The steel hood of a warehouse robot needs a grab handle on its nose, for lifting it open with one hand.

The nose is an upright half cylinder of 385 mm radius. The handle sits level across its middle. Two M5 × 12 screws come from inside, square to the skin, at 9° to either side of the centre. Each passes 1.5 mm of sheet and a 2 mm washer under the handle's foot.

A steering tiller swings past 70 mm in front of the skin and must not touch the handle. Reckon with a pull of 150 N. The handle is gripped with bare or gloved hands many times a year, and scratched paint would show at once. One for each robot, 300 a year.

A bent bar with tapped ends needs no welding and shows no screws outside. I choose 9 mm stainless 304, polished, because there is no paint to wear off.

The legs stand square to the curved skin, so they spread by 9° each and the feet sit flat on their washers. Each corner has a 14 mm radius. The crossbar's middle is 31 mm from the skin, which leaves 26 for fingers. The handle reaches about 40 mm out at most, well short of the tiller.

Each end is drilled 10 deep and tapped M5. The screw fills 12 − 3.5 = 8.5 of that. With 150 N in the middle of a 132 mm span, the bar sees 5 N·m. At 71.6 mm³ that is 69 MPa, which 304 bears easily.

CAD program (build123d, mm):

```python
"""Hood pull."""

import math
from build123d import *

HALF_W = 385
PULL_ANGLE = 9
PULL_RISE = 36
PULL_D = 9
PULL_BEND = 14


def polar(r, angle, centre=(0, 0)):
    return centre[0] + r * math.cos(math.radians(angle)), centre[1] + r * math.sin(math.radians(angle))


def holes(d, points, plane=Plane.XY, depth=3000):
    """Drills the piece that is being built, square to the plane and as deep to either side of it."""
    with Locations(*[plane.location * Pos(*p) for p in points]):
        Cylinder(d / 2, 2 * depth, mode=Mode.SUBTRACT)


PULL_PATH = [polar(HALF_W + rise, -90 + s * PULL_ANGLE, (0, HALF_W)) for s, rise in ((-1, 2), (-1, PULL_RISE), (1, PULL_RISE), (1, 2))]

with BuildPart() as part:
    with BuildLine() as path:
        FilletPolyline(*PULL_PATH, radius=PULL_BEND)
    ends = [Plane(path.wire() @ k, z_dir=path.wire() % k) for k in (0, 1)]
    with BuildSketch(ends[0]):
        Circle(PULL_D / 2)
    sweep(path=path.wire())
    for end in ends:
        holes(5, [(0, 0)], end, 10)

result = part.part
```
